Give our toy moon rover its face: friendly, with two eyes and a pair of antennae, legible in bare material without paint or stickers.

The datum is the middle of the face's back. Two cheeks stand at the sides, their inner faces 17 mm from the centre line. Each is 3 mm thick, reaches 12.5 mm above and below the datum, and has an upright slot of 8.9 x 2.96 mm centred on it. The slot's rear edge is in line with the face's back. Two horizontal plates end 0.3 mm behind the face. Above the cheeks the space is free up to 40 mm over the datum.

A 10 N knock may land on the middle of the face. Children from 8 press it in by hand and handle it daily, so leave no sharp points. 50,000 a year.

Eyes and antennae have to come from the material itself. Laser-cut 3 mm plywood allows this: one job engraves the lines and cuts the outline, so the drawing always sits true to the edge.

The face is 34 x 25 mm, filling the space between the cheeks, with 4 mm corner radii. A 9 mm tab on each side presses into the 8.9 mm slot.

Visor, eyes and antenna centres are lines 0.4 mm wide and 0.3 mm deep. They hardly weaken the sheet. A 10 N knock at mid-span gives 10 x 34 / 4 = 85 N·mm; on a section 25 mm high, with only 2.7 mm left everywhere, that is 2.8 MPa.

The antennae belong to the same sheet, so there is nothing to lose or glue. Each is an 11 mm disc on a 5 mm stalk that leans out by 25°. The round discs leave no points at the top, which is 33.5 mm above the datum.

CAD program (FreeCAD, mm):

```python
"""Face plate. The origin is the middle of the face's back."""

import math
import FreeCAD as App
import Part
from FreeCAD import Vector

PLY = 3  # the slots follow the thickness that the batch measures
LEAD_IN = 0.4  # chamfer on the tabs
HEAD_H = 25
FACE_W, FACE_R, FACE_TAB = 34, 4, 9
ANTENNA_X, ANTENNA_Z, ANTENNA_D = 15, 28, 11
STALK_W, STALK_ANGLE = 5, 25
LINE_W, LINE_DEPTH = 0.4, 0.3
VISOR_W, VISOR_TOP_W, VISOR_H = 27.5, 24, 14
EYE_X, EYE_D, IRIS_D, PUPIL_D = 7, 11, 6.5, 2.6
ANTENNA_RING_D = 4.6
ORIGIN, UP = Vector(0, 0, 0), Vector(0, 0, 1)


def tab(length):
    """Corners of a tab that points along +y from the origin, one sheet high."""
    half = length / 2
    return [(-half, 0), (half, 0), (half, PLY - LEAD_IN), (half - LEAD_IN, PLY), (LEAD_IN - half, PLY), (-half, PLY - LEAD_IN)]


def ring(radius, width):
    """Round groove about the z axis."""
    base = Vector(0, 0, PLY - LINE_DEPTH)
    outer = Part.makeCylinder(radius + width / 2, LINE_DEPTH, base)
    return outer.cut(Part.makeCylinder(radius - width / 2, LINE_DEPTH, base))


def groove(start, end):
    """Straight groove along the x axis."""
    return Part.makeBox(end - start, LINE_W, LINE_DEPTH, Vector(start, -LINE_W / 2, PLY - LINE_DEPTH))


def place_antenna(shape, side):
    """Turn a shape from +x to the stalk's direction and move it to the antenna's disc."""
    return shape.rotated(ORIGIN, UP, -90 - side * STALK_ANGLE).translated(Vector(side * ANTENNA_X, ANTENNA_Z, 0))


def face_lines():
    """Grooves of the engraved visor, eyes and antennae."""
    corner, top, z = VISOR_TOP_W / 2, VISOR_H / 2, PLY - LINE_DEPTH
    lower_left, lower_right = Vector(-corner, -top, z), Vector(corner, -top, z)
    upper_left, upper_right = Vector(-corner, top, z), Vector(corner, top, z)
    visor = Part.Face(Part.Wire([
        Part.LineSegment(lower_left, lower_right).toShape(),
        Part.Arc(lower_right, Vector(VISOR_W / 2, 0, z), upper_right).toShape(),
        Part.LineSegment(upper_right, upper_left).toShape(),
        Part.Arc(upper_left, Vector(-VISOR_W / 2, 0, z), lower_left).toShape(),
    ]))
    outer = visor.makeOffset2D(LINE_W / 2).extrude(Vector(0, 0, LINE_DEPTH))
    inner = visor.makeOffset2D(-LINE_W / 2).extrude(Vector(0, 0, LINE_DEPTH))
    lines = [outer.cut(inner)]

    eye = [ring(d / 2, LINE_W) for d in (EYE_D, IRIS_D, PUPIL_D)]
    for angle in range(0, 360, 90):
        eye.append(groove(IRIS_D / 2, EYE_D / 2).rotated(ORIGIN, UP, angle))

    antenna = [ring(d / 2, LINE_W) for d in (ANTENNA_RING_D, PUPIL_D)]
    antenna.append(groove(ANTENNA_RING_D / 2, (ANTENNA_Z - top) / math.cos(math.radians(STALK_ANGLE))))

    for side in (-1, 1):
        lines += [shape.translated(Vector(side * EYE_X, 0, 0)) for shape in eye]
        lines += [place_antenna(shape, side) for shape in antenna]
    return lines


head = Part.makeBox(FACE_W, HEAD_H, PLY, Vector(-FACE_W / 2, -HEAD_H / 2, 0))
head = head.makeFillet(FACE_R, [e for e in head.Edges if e.BoundBox.ZLength > PLY / 2])

corners = [Vector(x, y + FACE_W / 2, 0) for x, y in tab(FACE_TAB)]
side_tab = Part.Face(Part.makePolygon(corners + corners[:1])).extrude(Vector(0, 0, PLY))

disc = Part.makeCylinder(ANTENNA_D / 2, PLY)
stalk = Part.makeBox(ANTENNA_Z, STALK_W, PLY, Vector(0, -STALK_W / 2, 0))
antenna = disc.fuse(stalk)

parts = []
for side in (-1, 1):
    parts.append(side_tab.rotated(ORIGIN, UP, -side * 90))
    parts.append(place_antenna(antenna, side))
face = head.multiFuse(parts).removeSplitter()

lines = face_lines()
engraving = lines[0].multiFuse(lines[1:]).removeSplitter()

result = face.cut(engraving).removeSplitter()
Part.show(result)
```
